A satellite stands on its launcher by this ring alone, and a clamp band lets go of it in orbit. Taking the separation face as datum, the band grips a flange 229 mm across, 3 mm thick at its rim and 6.5 mm deep, with a 15° upper flank; the launcher's spigot needs a register 190 mm across and 2.5 mm deep, and its clocking pin a 6 mm hole, 8 mm deep, on a 200 mm circle at 75°. The satellite's base deck lies 24 mm up, with twelve M6 clearance holes from 0° and two 4 mm dowels at 105° and 285°, all on that same circle, where two 6 mm switch plungers also pass at 15° and 195°; a camera needs a clear view 100 mm wide through the middle, the launch load is 5.7 kN along with 1.7 kN m of bending, and two rings are made a year.

The lip is what must not fail. Bending and thrust together load it with 5,700/(π × 229) + 4 × 1,700,000/(π × 229²) = 49 N per mm of rim. Acting halfway out on the 6.5 mm lip, that gives about 43 MPa at its 4.7 mm root. Strength is ample, so I choose 7075 for its hardness under the wedging band, and the dowels settle its temper. Gripped in their holes, they hold the metal round them in lasting tension of over 200 MPa, and across its grain the common T6 can crack by stress corrosion from about 50 MPa. The ring is therefore 7075-T73, which bears about 300 MPa and is nearly as hard.

A forged ring is turned to shape, which keeps flange, register and top face true to one axis. The wall is 16 mm, from a 184 mm bore to a 216 mm waist. That leaves 5 mm either side of an M6 thread on the 200 mm circle, and far more view than the camera needs.

The threads are 15 mm deep and blind, so the separation face stays whole beneath them. Dowels, clocking hole and plunger holes all fall midway between screws. The dowel holes are 3.97 mm, to grip their pins.

The part in CadQuery (millimetres):

```python
"""Launcher ring."""

from math import cos, radians, sin, tan
import cadquery as cq

PITCH = {2.5: 0.45, 3: 0.5, 4: 0.7, 5: 0.8, 6: 1.0, 8: 1.25}
CLEAR = {2.5: 2.9, 3: 3.4, 4: 4.5, 5: 5.5, 6: 6.6}
DOWEL_TIGHT = 3.97  # its grip keeps the metal in tension, so the ring is 7075-T73, not T6
BASE_Z = 24
RING_D, RING_BORE, RING_PCD, RING_WAIST = 229, 184, 200, 216  # launcher's 9 inch clamp band
RING_REGISTER, RING_KEY, RING_KEY_BEARING = (190, 2.5), (6, 8), 75  # diameter and depth for the launcher's spigot and its clocking pin
SEPARATION_BEARINGS = (15, 195)
PLUNGER_D = 6


def polar(radius, bearing):
    return radius * cos(radians(bearing)), radius * sin(radians(bearing))


def circle_of(diameter, count, start=0):
    return [polar(diameter / 2, start + 360 * i / count) for i in range(count)]


RING_SCREWS, RING_DOWELS = circle_of(RING_PCD, 12), circle_of(RING_PCD, 2, 105)
SEPARATION_HOLES = [polar(RING_PCD / 2, bearing) for bearing in SEPARATION_BEARINGS]


def turned(*points):
    """A half section through (radius, z), revolved about Z."""
    return cq.Workplane("XZ").polyline(points).close().revolve(360, (0, 0, 0), (0, 1, 0))


def drilled(d, depth):
    return turned((0, 0), (d / 2, 0), (d / 2, -depth), (0, -depth - d / 2 / tan(radians(59))))


def tapped(d, depth):
    """A blind thread on its tap drill, which goes two and a half pitches deeper."""
    drill = drilled(round(d - PITCH[d], 2), depth + 2.5 * PITCH[d])
    return drill.union(cq.Workplane("XY").circle(d / 2).extrude(-depth))


def cut_at(body, tool, points, z=0):
    for x, y in points:
        body = body.cut(tool.translate((x, y, z)))
    return body


lip, slope = 3, (RING_D - RING_WAIST) / 2 * tan(radians(15))
register, deep = RING_REGISTER[0] / 2, RING_REGISTER[1]
outer, waist, bore = RING_D / 2, RING_WAIST / 2, RING_BORE / 2
edge = 0.5  # breaks the outer square corners

ring = turned(
    (register, edge), (register + edge, 0),
    (outer - edge, 0), (outer, edge),
    (outer, lip),
    (waist, lip + slope),
    (waist, BASE_Z - edge), (waist - edge, BASE_Z),
    (bore + edge, BASE_Z), (bore, BASE_Z - edge),
    (bore, deep + edge), (bore + edge, deep),
    (register, deep),
)
ring = cut_at(ring, tapped(6, 15), RING_SCREWS, BASE_Z)
ring = cut_at(ring, drilled(DOWEL_TIGHT, 11), RING_DOWELS, BASE_Z)
ring = cut_at(ring, drilled(*RING_KEY).rotate((0, 0, 0), (1, 0, 0), 180), [polar(RING_PCD / 2, RING_KEY_BEARING)])
ring = ring.cut(cq.Workplane("XY").pushPoints(SEPARATION_HOLES).circle(CLEAR[PLUNGER_D] / 2).extrude(BASE_Z))

result = ring
```
